The outer coil on each limb of a 400 kVA, 10/0.4 kV oil transformer carries the 10 kV side.

- Wound on an insulating tube of 259.9 mm outside diameter and 410 mm length. Boards 256 mm wide, centred on the limb, press on both ends.
- Limbs stand 340 mm apart, each with the same coil. At least 15 mm of oil must remain between neighbours.
- 725 turns at rated voltage, 761 on the highest tapping; 23.1 A.
- Losses limit the conductor to about 3 A/mm².
- Oil enters and leaves past the boards' long edges and through grooves in the boards. These run across the boards' width, 47 and 113 mm to either side of the limb's centre.
- Impulse level 75 kV.
- 360 a year.

Enamelled round copper wire, wound in layers, suits a current as small as 23.1 A. At 3.15 mm diameter it has 7.8 mm² and runs at 3.0 A/mm². About 120 turns fit in a 410 mm layer, so 761 turns need seven layers, roughly 23 mm of wire.

I make the coil 260 mm in the bore and 320 mm outside, a 30 mm build. A 4 mm oil duct between the fourth layer and the fifth cools the inner layers too. At mid-thickness it would leave 13 mm on each side, which four layers fill with wire alone, so the paper between them would not fit. I therefore set it 2 mm further out, on a 294 mm circle. Four layers then have 15 mm inside it and three have 11 mm outside, which leaves about 0.6 mm for each paper; a trial winding must show whether it fits, and an impulse test at 75 kV whether it holds. Eight sticks, 16 mm wide, keep the duct open when the outer layers are wound over it, and they count as part of the coil. The duct crosses the two outer board grooves and runs outside the boards' edges at the two inner ones, so oil can enter below and leave above.

Neighbouring coils end up 20 mm apart. The length matches the tube, so the boards clamp the winding squarely.

The model, in FreeCAD:

```python
"""HV winding."""

import FreeCAD as App
import Part
from FreeCAD import Vector

COIL_H = 410
HV_COIL = (260, 320)
DUCT_STICKS = 8
STICK_W = 16
WINDING_DUCT = 4
DUCT_SHIFT = 2  # outward from mid-thickness: four layers lie inside the duct and three outside


def ring(bore, outside, height):
    return Part.makeCylinder(outside / 2, height).cut(Part.makeCylinder(bore / 2, height))


def ducted_winding(bore, outside):  # the sticks that are wound in between its two parts count as part of it
    middle = (bore + outside) / 4 + DUCT_SHIFT
    duct = ring(2 * middle - WINDING_DUCT, 2 * middle + WINDING_DUCT, COIL_H)
    stick = Part.makeBox(2 * WINDING_DUCT, STICK_W, COIL_H, Vector(middle - WINDING_DUCT, -STICK_W / 2, 0))
    sticks = [stick.rotated(Vector(0, 0, 0), Vector(0, 0, 1), i * 360 / DUCT_STICKS) for i in range(DUCT_STICKS)]
    return ring(bore, outside, COIL_H).cut(duct.cut(sticks))


result = ducted_winding(*HV_COIL)
Part.show(result)
```
